Each rotor nacelle needs an outer wall that ties its two bearing blocks together and carries two servos and a cover. Datum: rotor mast crossing the tilt axis; u outboard, y aft, h up the mast.

- Blocks: outboard faces at u 17, M3 threads at y ±9, h -15 and 53.
- Servos: cases 15 x 35 pass through the wall, centred at y ±14, h 20; M2.5 screws at h -0.5 and 40.5. Each pushes with up to 75 N.
- A lead guard behind the wall: 2.2 mm tapping screws at y 0, h 8 and 16.
- A plug retainer: the same screws at y 23.5, h -12.7 and -5.7. The other nacelle is a mirror image.
- Cover: M2.5 screws along y at u 26, h 14 and -27, against faces at y ±31.

The motor, 60 across, starts at h -21, and its bell spins below h -23. Two per aircraft, 120 a year, one design for both sides.

Flat blocks behind and cover screws at the sides call for a channel: one web and two flanges. It is 2 mm 5052, laser-cut and folded twice, with an inside radius of 2 mm.

The web lies on the blocks at u 17 and narrows at the top to reach the upper screws. The servo windows have 0.25 mm of room all round. Between them stays a strip of 12.5 mm, which stiffens the web and takes the guard's screws.

The flanges reach u 30 and stand 62 mm apart outside, as the cover needs. Their lower ends run down to h -32 for the lower cover screws. There they start at u 22, which keeps them 6 mm from the spinning motor. The 4.2 mm holes take clinch nuts, since 2 mm of sheet holds too little M2.5 thread. Such nuts want about 4.8 mm from the hole's centre to an edge, and straight edges would leave them 4: to the flanges' tips, and at the lower ends to both edges. Pressed in there they would bulge the edge and hold less, so these edges swell by 0.8 mm round each nut, in an arc of 4.8 mm about its hole. That still leaves 5.9 mm to the motor. The rest of the tips stays at u 30, because the cover closes in round their lower corners. The nuts of a first part are tried for push-out and torque before the batch is made.

The retainer's holes are cut on both sides, so one part serves both nacelles.

The part in OpenSCAD (millimetres):

```openscad
// Servo channel. The outer plate, folded outward at both edges to carry the cowl.

$fn = 96;
eps = 0.01;

SIDES = [1, -1];  // the two signs, for places on both sides of a middle
CLEAR_2_5 = 2.9;  // clearance holes
CLEAR_3 = 3.4;
CLINCH_HOLE = 4.2;
CLINCH_EDGE = 4.8;  // least distance from a clinch nut's centre to the sheet's edge
TAPPING_HOLE = 2.5;
BLOCK_U = [-20, 17];
BLOCK_HALF = 16;
BLOCK_T = 8;
BLOCK_HS = [-19, 57];
BLOCK_SCREW_Y = 9;
BLOCK_SCREW_HS = [BLOCK_HS[0] + BLOCK_T / 2, BLOCK_HS[1] - BLOCK_T / 2];
GUARD_SCREW_HS = [8, 16];
PHASE_PLUG = [4.5, 11];
PHASE_PLUG_DEPTH = 3;
PHASE_PLUG_TOP = BLOCK_HS[0] - PHASE_PLUG_DEPTH + PHASE_PLUG[1];
KEEPER_T = 3;
KEEPER_PITCH = 7;
KEEPER_PLAY = 0.3;
KEEPER_H = PHASE_PLUG_TOP + KEEPER_PLAY + KEEPER_T / 2;
KEEPER_SCREW_Y = 23.5;
KEEPER_SCREW_HS = [for (s = SIDES) KEEPER_H + s * KEEPER_PITCH / 2];
PLATE_T = 2;
CHANNEL_HALF = 31;
CHANNEL_TIP = 30;
CHANNEL_TOE = -32;
COWL_SCREW_U = 26;
COWL_SCREW_HS = [14, -27];
CHANNEL_TOP = COWL_SCREW_HS[0] + 30;
TOE_U = BLOCK_U[1] + 2 * PLATE_T + 1;

// mini servo face
SERVO_LENGTH = 35;
SERVO_WIDTH = 15;
SERVO_NOSE = 7.5;   // shaft to the near end
SERVO_ALONG = 41;   // screw pitch
SWASH_SERVO_AT = [14, 30];  // shaft: y, height
SWASH_SERVO_MIDDLE = SWASH_SERVO_AT[1] - SERVO_LENGTH / 2 + SERVO_NOSE;
SWASH_SERVO_SCREW_HS = [for (s = SIDES) SWASH_SERVO_MIDDLE + s * SERVO_ALONG / 2];

u = BLOCK_U[1];
t = PLATE_T;

// A rounded rectangle that starts at x and is centred on y = 0
module rounded(x, length, half, r) {
    translate([x + r, r - half])
        offset(r = r)
            square([length - 2 * r, 2 * (half - r)]);
}

module channel_profile() {
    intersection() {
        difference() {
            rounded(u, 40, CHANNEL_HALF, 2 * t);
            rounded(u + t, 40, CHANNEL_HALF - t, t);
        }
        translate([0, -CHANNEL_HALF - 1])
            square([CHANNEL_TIP, 2 * CHANNEL_HALF + 2]);
    }
}

// Extrudes a (y, height) profile along x
module across_plate(x, thickness) {
    translate([x, 0, 0])
        rotate([90, 0, 90])
            linear_extrude(thickness)
                children();
}

module sheet() {
    translate([0, 0, BLOCK_HS[0]])
        linear_extrude(CHANNEL_TOP - BLOCK_HS[0])
            channel_profile();

    across_plate(u, t)
        polygon([
            [-24, CHANNEL_TOP], [24, CHANNEL_TOP],
            [BLOCK_HALF, BLOCK_HS[1]], [-BLOCK_HALF, BLOCK_HS[1]]
        ]);

    for (s = SIDES) {
        translate([TOE_U, s * (CHANNEL_HALF - t / 2) - t / 2, CHANNEL_TOE])
            cube([CHANNEL_TIP - TOE_U, t, BLOCK_HS[0] - CHANNEL_TOE]);

        // the edges swell round the clinch nuts
        for (h = COWL_SCREW_HS)
            translate([COWL_SCREW_U, s * (CHANNEL_HALF - t / 2), h])
                rotate([90, 0, 0])
                    cylinder(r = CLINCH_EDGE, h = t, center = true);
    }
}

module plate_openings() {
    for (s = SIDES) {
        translate([s * SWASH_SERVO_AT[0], SWASH_SERVO_MIDDLE])
            square([SERVO_WIDTH + 0.5, SERVO_LENGTH + 0.5], center = true);
        for (h = BLOCK_SCREW_HS)
            translate([s * BLOCK_SCREW_Y, h])
                circle(d = CLEAR_3);
        for (h = SWASH_SERVO_SCREW_HS)
            translate([s * SWASH_SERVO_AT[0], h])
                circle(d = CLEAR_2_5);
        // one channel serves both sides
        for (h = KEEPER_SCREW_HS)
            translate([s * KEEPER_SCREW_Y, h])
                circle(d = TAPPING_HOLE);
    }
    for (h = GUARD_SCREW_HS)
        translate([0, h])
            circle(d = TAPPING_HOLE);
}

module channel() {
    difference() {
        sheet();
        across_plate(u - eps, t + 2 * eps)
            plate_openings();
        for (h = COWL_SCREW_HS)
            translate([COWL_SCREW_U, 0, h])
                rotate([90, 0, 0])
                    cylinder(d = CLINCH_HOLE, h = 2 * (CHANNEL_HALF + eps), center = true);
    }
}

channel();
```
